Behind a robot's base sits a flat box for connectors and two circuit boards. Please design its floor and sides. x runs back from the base's rear face, y left from the centre line, z up from the ground.

- A separate folded frame, 628 mm wide, is welded in between the sides. It forms the front wall and the seats for lid and connector plate. In side view it runs from z 8 to 192 mm, and from x = 0 back to 350 mm at the bottom and 390 mm at the top. Its four lower corners are bevelled by 3 mm, to clear a fold.
- Board 1, centre (210, -60): six M3 standoffs, at 0 and ±65 across, ±40 along.
- Board 2, centre (190, -215): four, at ±45 across, ±40 along.
- Battery, centre (210, 130): two M3 screws, ±39 along.

The standoffs' threads are 6 mm long. Nothing may touch the ground. Oil mist must stay out. 200 a year.

Floor and both sides come from one blank of 3 mm DC01, cut by laser and folded twice. That way the lower side edges have no seams to leak, and at 200 a year no press tool is needed. The folds have an inner radius of 3 mm. Outside, the box is 634 mm wide, which leaves the 628 mm that the frame needs.

The rear edges of the sides slope from 350 to 390 mm, as the frame does, and the floor's rear edge is cut square, so the weld can run all round.

The twelve M3 holes are tapped straight into the floor. Three millimetres give six turns of thread, enough for boards and a battery. The standoffs then stick out 3 mm below, with 2 mm left to the ground. The box is painted after the frame is welded in, with the M3 holes plugged. These go right through the floor, so standoffs and battery screws are set with thread locker, which keeps the oil mist out.

CAD program (build123d, mm):

```python
"""Rear box. Floor and sides; the frame is welded in between them all round.

Here x runs ahead, and the base's rear face lies at x = -350; y and z are as in the brief."""

import math
from collections import namedtuple
from build123d import *

UP = (0, 0, 1)
DOWN = (0, 0, -1)
LEFT = (0, 1, 0)
RIGHT = (0, -1, 0)
AHEAD = (1, 0, 0)
PITCH = {3: 0.5, 4: 0.7, 5: 0.8, 6: 1, 8: 1.25, 10: 1.5, 12: 1.75, 16: 2}
Drilling = namedtuple("Drilling", "at along d depth thread pitch", defaults=(0, 0))  # thread: the tapped depth


def plus(a, b):
    return a[0] + b[0], a[1] + b[1]


def tapped(at, along, d, thread, pitch=None):
    pitch = pitch or PITCH[d]
    return Drilling(at, along, d, thread + math.ceil(3 * pitch), thread, pitch)


BASE_REAR = -350
SHEET = 3
BEND_R = 3
BOX_HALF, BOX_Z, BOX_REAR = 317, (5, 192), (-700, -740)
BOX_HEEL = (BOX_REAR[0], BOX_Z[0])
BOX_SIDE = [BOX_HEEL, (BASE_REAR, BOX_Z[0]), (BASE_REAR, BOX_Z[1]), (BOX_REAR[1], BOX_Z[1])]
LID_L = BASE_REAR - BOX_REAR[1]
BATTERY_AT = (-560, 130)
BATTERY_SCREWS = [(-39, 0), (39, 0)]
STANDOFF_H = 10
BOARD_MARGIN = 5
MEASURE_BOARD, MEASURE_AT = (140, 90), (-560, -60)
BRAKE_BOARD, BRAKE_AT = (100, 90), (-540, -215)


def side(y):
    """The plane of the side view at y."""
    return Plane.XZ.offset(-y)


def place(origin, z=UP, x=None):
    x = x or (LEFT if abs(Vector(z).normalized().X) > 0.9 else AHEAD)
    return Plane(origin, x_dir=x, z_dir=z).location


def on(plane, *point):
    return tuple(plane.from_local_coords(point))


def revolved(corners, rounded=0):
    """A solid of revolution from corners (radius, z)."""
    with BuildPart() as solid:
        with BuildSketch(Plane.XZ) as half:
            Polygon(*corners, align=None)
            if rounded:
                fillet(half.vertices().filter_by(lambda v: v.X > 0), rounded)
        revolve(axis=Axis.Z)
    return solid.part


def core_size(hole):
    return round(hole.d - hole.pitch + 0.001, 1)


def drills(holes):
    """What drill and tap take out; threads are plain, at their major diameter."""
    cutters = []
    for hole in holes:
        r = core_size(hole) / 2
        thread = [(hole.d / 2, 0), (hole.d / 2, hole.thread), (r, hole.thread)] if hole.thread else [(r, 0)]
        cutters.append(place(hole.at, hole.along) * revolved([(0, 0), *thread, (r, hole.depth), (0, hole.depth + 0.6 * r)]))
    return cutters


BOX_FLOOR = BOX_Z[0] + SHEET
MEASURE_PLANE, BRAKE_PLANE = (Plane((*at, BOX_FLOOR + STANDOFF_H), RIGHT, UP) for at in (MEASURE_AT, BRAKE_AT))


def board_holes(size):
    return [(x * (size[0] / 2 - BOARD_MARGIN), y * (size[1] / 2 - BOARD_MARGIN)) for x in ((-1, 0, 1) if size[0] > 100 else (-1, 1)) for y in (-1, 1)]


STANDOFFS = [on(plane, *p, -STANDOFF_H) for plane, size in ((MEASURE_PLANE, MEASURE_BOARD), (BRAKE_PLANE, BRAKE_BOARD)) for p in board_holes(size)]
BOX_HOLES = [tapped(p, DOWN, 3, SHEET + 2) for p in STANDOFFS + [(*plus(BATTERY_AT, p), BOX_FLOOR) for p in BATTERY_SCREWS]]


def box_side():
    with BuildSketch() as flat:
        Polygon(*BOX_SIDE, align=None)
        fillet(flat.vertices().group_by(Axis.Y)[-1], BEND_R + SHEET)
    return flat.sketch


with BuildPart() as box:
    with BuildSketch(Plane.YZ.offset(BASE_REAR)):
        with Locations((0, BOX_Z[0] + BOX_Z[1])):
            RectangleRounded(2 * BOX_HALF, 2 * BOX_Z[1], BEND_R + SHEET)
            RectangleRounded(2 * (BOX_HALF - SHEET), 2 * (BOX_Z[1] - SHEET), BEND_R, mode=Mode.SUBTRACT)
    extrude(amount=-LID_L)
    extrude(side(0) * box_side(), BOX_HALF, both=True, mode=Mode.INTERSECT)
    with Locations((BOX_HEEL[0], 0, BOX_HEEL[1] + BEND_R + SHEET)):
        Box(10, 2 * BOX_HALF, 10, align=(Align.MAX, Align.CENTER, Align.MAX), mode=Mode.SUBTRACT)  # the floor's edge is square
    add(drills(BOX_HOLES), mode=Mode.SUBTRACT)

result = box.part
```
